We need a short shaft between a rover's wheel reducer and its wheel hub, four a year. Zero is the axle's end face; outward is positive.

The reducer's turning flange has its face at +2, a 20 mm bore and eight M6 screws on a 30 mm circle. A 4 mm clamp ring, 48 mm outside, lies between it and the shaft's end at 6, and holds the first bearing. The bearings have 40 mm bores and occupy 6 to 18 and 50 to 62, followed by a 1 mm preload shim. A lip seal for a 48 mm shaft runs at 63 to 70, where the fixed housing ends. The hub seats at 81 with a 24 mm bore and six M6 screws on a 56 mm circle; its cup leaves 72 mm diameter for the shaft.

Peak torque is 204 N m, with 210 N m of bending at the outer bearing. Grit and moisture reach the outer end.

The reducer's bolt circle sets the journal. Eight M6 threads on 30 mm reach out to 36 mm, so a 40 mm shaft leaves 2 mm outside them. Even with the threads cut away, 204 N m gives about 20 MPa in shear. Bending adds 210 N m / 6,283 mm³ = 33 MPa.

I use quenched and tempered 42CrMo4, for durable threads and a seal track that outlasts aluminium. After turning, the seal's track is induction hardened to 55 HRC, because grit at the lip would groove it at the steel's own 30 HRC or so. Then the journal and the track are ground, the track by plunging, so that no spiral carries grit under the lip. Both are masked, from 6 to 71, when the rest is zinc plated: 8 µm of zinc would bring the journal from 40.01 to 40.026 mm, too tight for the bearings, and the lip would soon wear through it. Grease keeps rust off the bare track.

From inboard there is a 20 mm spigot that centres the reducer, a 40.01 mm journal for both bearings, and a 48 mm step. That step holds the shim and bearings against the clamp ring, and its outside is the seal's track.

The flange starts at 71, 1 mm clear of the housing. It is 68 mm across, 2 mm clear of the hub's cup all round, and 10 mm thick for the six threads. A 24 mm spigot centres the hub.

CAD program (build123d, mm):

```python
"""Output shaft."""

import math
from build123d import *

PITCH = {2: 0.4, 3: 0.5, 4: 0.7, 5: 0.8, 6: 1, 8: 1.25, 12: 1, 22: 1, 25: 1.5}  # ISO metric threads; fine from 12
SLIP = 0.04
K5 = 0.01
SHIM = 1  # DIN 988; a stack is chosen at assembly to preload each pair of bearings
NOSE_END = 70
WAVE_BORE = 20
WAVE_BOSS_PCD = 30
OUT_BORE = 40
OUT_W = 12
OUT_INNER_Z = 6
OUT_OUTER_Z = 50
SEAL_BORE = 48
OUT_JOURNAL = OUT_BORE + K5
HUB_SEAT, HUB_WALL, HUB_PCD, HUB_SPIGOT = 81, 6, 56, 24
OUTPUT_SHAFT = [(0, -2), ((WAVE_BORE - SLIP) / 2, -2, 0.5), ((WAVE_BORE - SLIP) / 2, OUT_INNER_Z), (OUT_JOURNAL / 2, OUT_INNER_Z, 0.8), (OUT_JOURNAL / 2, OUT_OUTER_Z + OUT_W + SHIM),
                (SEAL_BORE / 2, OUT_OUTER_Z + OUT_W + SHIM, 0.5), (SEAL_BORE / 2, NOSE_END + 1), (34, NOSE_END + 1, 0.5), (34, HUB_SEAT, 0.5), ((HUB_SPIGOT - SLIP) / 2, HUB_SEAT),
                ((HUB_SPIGOT - SLIP) / 2, HUB_SEAT + HUB_WALL, 0.5), (0, HUB_SEAT + HUB_WALL)]
TOP = (Align.CENTER, Align.CENTER, Align.MAX)
Z = Vector(0, 0, 1)


def sin(angle):
    return math.sin(math.radians(angle))


def cos(angle):
    return math.cos(math.radians(angle))


def at(point, normal=Z, across=None):
    """A place whose z is the normal of a face."""
    return Plane(point, x_dir=across, z_dir=normal).location


def ring(pcd, count, z, normal=Z, start=0):
    """The places of a bolt circle."""
    return [at((pcd / 2 * cos(start + 360 * k / count), pcd / 2 * sin(start + 360 * k / count), z), normal) for k in range(count)]


def outline(points, plane=Plane.XY):
    """A closed outline; a third number rounds that corner."""
    with BuildSketch(plane) as sketch:
        Polygon(*[p[:2] for p in points], align=None)
        for p in points:
            if len(p) > 2:
                fillet(sketch.vertices().sort_by_distance(p[:2])[0], p[2])
    return sketch.sketch


def chamfered(profile):
    """The corners (radius, z) of a turned profile; a third number chamfers that corner."""
    points = []
    for k, p in enumerate(profile):
        for q in (profile[k - 1], profile[(k + 1) % len(profile)]) if len(p) > 2 else (p,):
            share = p[2] / math.dist(p[:2], q[:2]) if len(p) > 2 else 0
            points.append((p[0] + (q[0] - p[0]) * share, p[1] + (q[1] - p[1]) * share))
    return points


def section(profile):
    return outline(chamfered(profile), Plane.XZ)


def drill(d, depth, places):
    with Locations(*places):
        Cylinder(d / 2, depth, align=TOP, mode=Mode.SUBTRACT)


def tap(m, depth, places):
    """A blind thread, with its core hole three pitches deeper."""
    drill(m, depth, places)
    drill(round(m - PITCH[m], 1), depth + 3 * PITCH[m], places)


with BuildPart() as shaft:
    revolve(section(OUTPUT_SHAFT), Axis.Z)
    tap(6, 11, ring(WAVE_BOSS_PCD, 8, OUT_INNER_Z, -Z))
    drill(6, HUB_SEAT - NOSE_END - 1, ring(HUB_PCD, 6, HUB_SEAT))

result = shaft.part
```
